Two circuit boards in a robot's base hang on a small lid, so that they come out with their leads still plugged in. The lid covers an opening of 248 x 50 mm in a steel plate, with M4 threads at (±85, ±30.5) from the opening's centre; seen from outside, x runs to the left and y down. One board, 140 x 46 mm, is centred at (51, 0) and has seven push buttons that must be pressed from outside: at y = −10, every 16 mm from x = 11 to 91, and one at x = −5. The other, 98 x 46 mm, is centred at (−72, 0). Both stand on 14 mm pillars with 4.2 mm shanks, 4.5 mm in from the board's edges. Screw heads beside the lid leave it 262 mm of length, and the locking levers of the connectors below limit it to 38.5 mm under the centre. A glued membrane behind keeps dust out. The plant needs 300 a year.

A flat lid of 258 × 74 mm covers the opening by 5 mm at the ends and 12 mm above and below, where four 4.5 mm holes take the screws. It keeps 2 mm away from the screw heads at each end.

Seven 12 mm holes stand over the buttons. A finger can press the membrane through them, while a knock from something broad meets the sheet instead.

The pillars are clinched into the lid, so no screw heads for the boards show outside. That asks for soft, ductile sheet, hence DC01, and for holes of an exact size, so the ten 4.2 mm holes are drilled and not left to the laser. Six of them carry the longer board, which gets a middle pair so that it doesn't bend when a button is pushed, and four the shorter.

At 3 mm the sheet is thick enough to hold a pillar's shank and stay flat between its screws. It is tumbled and zinc-plated.

The part in CadQuery (millimetres):

```python
"""Board hatch."""

import cadquery as cq

CLEARANCE = {3: 3.4, 4: 4.5, 5: 5.5, 6: 6.6, 8: 9, 10: 11, 12: 13.5, 16: 17.5, 20: 22}  # ISO 273


def corners(width, height):
    return [(sx * width / 2, sy * height / 2) for sx, sy in ((1, 1), (-1, 1), (-1, -1), (1, -1))]


def pair(pitch):
    return [(-pitch / 2, 0), (pitch / 2, 0)]


HATCH_SIZE = (258, 74)
HATCH_THICKNESS = 3
HATCH_SCREWS = corners(170, 61)
STANDOFF_D = 4.2
BOARDS = {"Brake release board": ((51, 0), (140, 46)), "Battery board": ((-72, 0), (98, 46))}  # centre on the hatch, size
BOARD_MARGIN = 4.5
BUTTONS, ENABLE_BUTTON, BUTTON_HOLE = [(16 * k - 40, -10) for k in range(6)], (-56, -10), 12


def board_holes(name):
    length, width = (s - 2 * BOARD_MARGIN for s in BOARDS[name][1])
    return corners(length, width) + [(0, y) for y, _ in pair(width) if length > 120]


STANDOFF_HOLES = [(x + u, y + v) for name, ((x, y), _) in BOARDS.items() for u, v in board_holes(name)]

hatch = (
    cq.Workplane("XY")
    .box(*HATCH_SIZE, HATCH_THICKNESS, centered=(True, True, False))
    .edges("|Z")
    .fillet(5)
    .faces(">Z")
    .workplane()
    .pushPoints(HATCH_SCREWS)
    .hole(CLEARANCE[4])
    .pushPoints(STANDOFF_HOLES)
    .hole(STANDOFF_D)
    .center(*BOARDS["Brake release board"][0])
    .pushPoints([*BUTTONS, ENABLE_BUTTON])
    .hole(BUTTON_HOLE)
)

result = hatch
```
